Sheets up to 1.6 mm thick are slid along this guide on a shear's table so that they meet the blade at a right angle. With the table's near front corner as datum, its guiding face must lie 90 mm from the near end, just before the sheet clamp begins at 93 mm, and for thick steel it moves to 750 mm, closer to the arm's pivot; the 6 mm table top has M6 threads for both places, 45 and 705 mm from the near end and 125, 375 and 625 mm from the front edge. The clamp's beam starts 740 mm from the front edge, hands push the sheet against the guide with up to 200 N, and sheets are also dragged across it; one goes on each of 200 machines a year.

The guide needs one long straight edge and must be quick to move, so it is a plain bright S235 flat bar, 90 × 6 mm, sawn to 650 mm and drilled. The bar's own edge does the guiding. With the holes on its centre line, 45 mm from that edge, either row of threads puts the face where it belongs, at 90 or 750 mm.

Three countersunk M6 screws hold it. Their cones centre the bar, so it returns to the same line after each move, and their heads lie flush, so a dragged sheet does not catch. The outer two are 500 mm apart: an error of 0.1 mm between them becomes 0.2 mm over a 1000 mm sheet.

At 6 mm the bar is nearly four times as high as the thickest sheet, which therefore cannot ride over it. It starts 85 mm from the front edge and ends 5 mm short of the clamp's beam.

CAD program (FreeCAD, mm):

```python
"""Squaring stop. Origin: its lower near front corner, which lies on the table 85 from the front edge and 0 or 660 from the near end. x runs toward the blade, y away from the near end."""

import FreeCAD as App
import Part
from FreeCAD import Vector

CLEARANCE = {6: 6.6, 8: 9, 10: 11, 12: 13.5, 16: 17.5}  # ISO 273 medium
SQUARE_L = 650
SQUARE_T = 6
SQUARE_W = 90  # the edge at this y guides the sheet
SQUARE_HOLES = (40, 290, 540)
Z = Vector(0, 0, 1)


def hole(at, along, d, depth):
    return Part.makeCylinder(d / 2, depth, at, along)


def countersunk(at, along, m, depth):
    """The seat of an ISO 10642 screw whose head's top lies at the place; its cone runs on for 2 above it."""
    shank = hole(at, along, CLEARANCE[m], depth)
    head = Part.makeCone(1.12 * m + 2, 0.5 * m, 0.62 * m + 2, at - along * 2, along)
    return shank.fuse(head)


part = Part.makeBox(SQUARE_L, SQUARE_W, SQUARE_T)
for x in SQUARE_HOLES:
    part = part.cut(countersunk(Vector(x, SQUARE_W / 2, SQUARE_T), -Z, 6, SQUARE_T))

result = part.removeSplitter()
Part.show(result)
```
